Job: keep enamelled wire off the steel in one slot of a servo motor's stator, at up to 600 V and 155 °C, for the motor's life.

The stack is 90 mm long and has twelve teeth at 30°. A slot lies between two teeth with parallel flanks, each tooth 6 mm wide. Seen from the motor's axis, the slot begins behind the tooth tips at 24.4 mm and ends at 35.5 mm, both measured along a tooth's middle. Its mouth is 2.4 mm wide and its corners have 0.4 mm radius.

At each end of the stack sits a plastic ring, 3 mm thick, with the same slot cut through it. The coils bend over above that ring. A needle lays 64 turns of 0.6 mm wire on each side of the slot and needs a free lane 2 mm wide between them, so room inside is scarce. The liner goes in endwise before winding. After winding, a plastic wedge is pushed into the lane and shuts the mouth from inside, where it rests on the liner's two edges. We need 144,000 a year.

The liner has the same section from end to end, so it is a PPSU profile, drawn to the slot's shape and cut to length. PPSU stays stiff at 155 °C, and a shaped profile keeps its form while the needle works, with no folds to spring back into the lane.

It covers the whole wall from one edge of the mouth round to the other, including the backs of the tooth tips. The wall is 0.5 mm thick, since every tenth more comes off the copper's room. Its outer bends have 0.8 mm radius and so stay clear of the slot's 0.4 mm corners. Elsewhere the outline keeps 0.1 mm off the slot's wall. With no play, a profile that comes out 0.1 mm too large would jam in the 90 mm stack; drawn 0.2 mm smaller across, it still has 0.1 mm to spare. The winding then presses the liner against the teeth, and the wedge presses its edges against the backs of the tooth tips.

At 95 mm it stands 2.5 mm out of each end of the stack. These cuffs lie inside the 3 mm plastic rings, which support them where the wire turns over the edge, and they lengthen the way from copper to steel. They end 0.5 mm below the rings' faces, so the coils do not press on them.

CAD program (CadQuery, mm):

```python
"""Slot liner. Covers the slot's wall from one edge of its mouth to the other; z = 0 is the stack's front."""

from math import cos, radians, sin, tan
import cadquery as cq

STACK_L = 90
TEETH = 12
TOOTH_W = 6
TOOTH_TIP = 24.4
TOOTH_ROOT = 35.5
SLOT_MOUTH = 2.4
HALF_PITCH = 180 / TEETH
LINER_T, LINER_BEND, LINER_CUFF = 0.5, 0.3, 2.5  # the cuff stands out of the stack, inside the plastic ring
LINER_PLAY = 0.1  # between the liner and the slot's wall, all round, so that the profile slides in


def slot_corners(play=0.0, inset=0.0):
    """One slot, which lies about the x axis: from its mouth along a tooth's tip, flank and root to the middle of its floor, and back. The play moves its walls inward, and leaves the mouth's width. The inset moves them further, and keeps the ends square to the tooth's tip."""
    turn = radians(HALF_PITCH)
    front, flank, root = TOOTH_TIP + play, TOOTH_W / 2 + play, TOOTH_ROOT - play
    tip = front * tan(turn) - SLOT_MOUTH / 2 / cos(turn)
    front, flank, root = front + inset, flank + inset, root - inset
    side = [
        (u * cos(turn) + v * sin(turn), v * cos(turn) - u * sin(turn))
        for u, v in ((front, tip), (front, flank), (root, flank))
    ]
    return side + [(root / cos(turn), 0)] + [(x, -y) for x, y in side[::-1]]


def edges_at(corners):
    """Picks the upright edges that stand on the given corners."""
    places = [cq.Vector(x, y, STACK_L / 2) for x, y in corners]
    return lambda e: any((e.Center() - p).Length < 0.01 for p in places)


outer = slot_corners(LINER_PLAY)
inner = slot_corners(LINER_PLAY, LINER_T)

liner = (
    cq.Workplane("XY", origin=(0, 0, -LINER_CUFF))
    .polyline(outer + inner[::-1])
    .close()
    .extrude(STACK_L + 2 * LINER_CUFF)
)
liner = liner.edges("|Z").filter(edges_at(inner[1:-1])).fillet(LINER_BEND)
liner = liner.edges("|Z").filter(edges_at(outer[1:-1])).fillet(LINER_BEND + LINER_T)

result = liner
```
